Tape feeders slide into a slotted base and must click home. Each has a sprung catch that needs an edge to hook behind. This part provides that edge for a whole base; 600 a year.

- The base has 64 slots at 15 mm pitch and is 990 mm wide. Measure heights from its underside.
- The part mounts on the front of a bar whose top is at 28 mm. The bar has M3 threads at height 4.5 mm: one in the middle, the others 240 and 480 mm to each side.
- Catches are 6 mm wide, centred on the slots. They slide in at 30.2 mm and drop 0.9 mm behind the edge.
- An operator may tug a locked feeder with 30 N.
- Feeders are changed many times a day, so the edge must let the steel catches slide without galling.

Height follows from the catch. It passes at 30.2 mm, so the edge is at 30 mm, 2 mm above the bar. That leaves the catch free to drop 0.9 mm behind it without touching the bar.

Brass C260 runs well against steel catches without grease, which would collect dust near the tapes. Stainless on steel would be more likely to gall.

The part is a flat strip, 990 x 30 x 3 mm, laser cut, with five 3.4 mm holes along its lower edge. Below each catch is a window 10.5 mm wide and 18 mm high. This leaves a 3 mm bar along the top and ribs of 4.5 mm between windows.

A 30 N tug bends the ribs outward. If two ribs take it, 20.6 mm above their feet, the stress is 30 x 20.6 / (2 x 6.75) = 46 MPa. Between two screws, 240 mm apart, the 9 mm strip below the windows sees up to 30 x 240 / 8 / 13.5 = 67 MPa. Half-hard brass stands both.

The part in CadQuery (millimetres):

```python
"""Clamp comb. The base's underside is at z = 735, and the front looks to -y."""

import cadquery as cq

CLEAR = {2: 2.4, 3: 3.4, 4: 4.5, 5: 5.5, 6: 6.6, 8: 9, 10: 11}
SPINDLE_PITCH = 30
SLOT_PITCH = SPINDLE_PITCH / 2
SLOT_DEEP = 5
BANK_HALF = 495
BANK_Y = (-505, -300)
BANK_Z = (735, 770)

ys = (BANK_Y[0] - 23, BANK_Y[0] - 20)
thick = ys[1] - ys[0]
height = BANK_Z[1] - SLOT_DEEP - BANK_Z[0]


def back(z):
    """A workplane on the comb's back face, at height z; its normal looks to -y."""
    return cq.Workplane("XZ", origin=(0, ys[1], z))


result = (
    back(BANK_Z[0] + height / 2)
    .rect(2 * BANK_HALF, height)
    .extrude(thick)
    .edges("|Y")
    .fillet(1.5)
    .copyWorkplane(back(BANK_Z[0] + 18))
    .rarray(SLOT_PITCH, 1, 64, 1)
    .rect(10.5, 18)
    .cutBlind(thick)
    .copyWorkplane(back(BANK_Z[0] + 4.5))
    .rarray(240, 1, 5, 1)
    .circle(CLEAR[3] / 2)
    .cutBlind(thick)
)
```
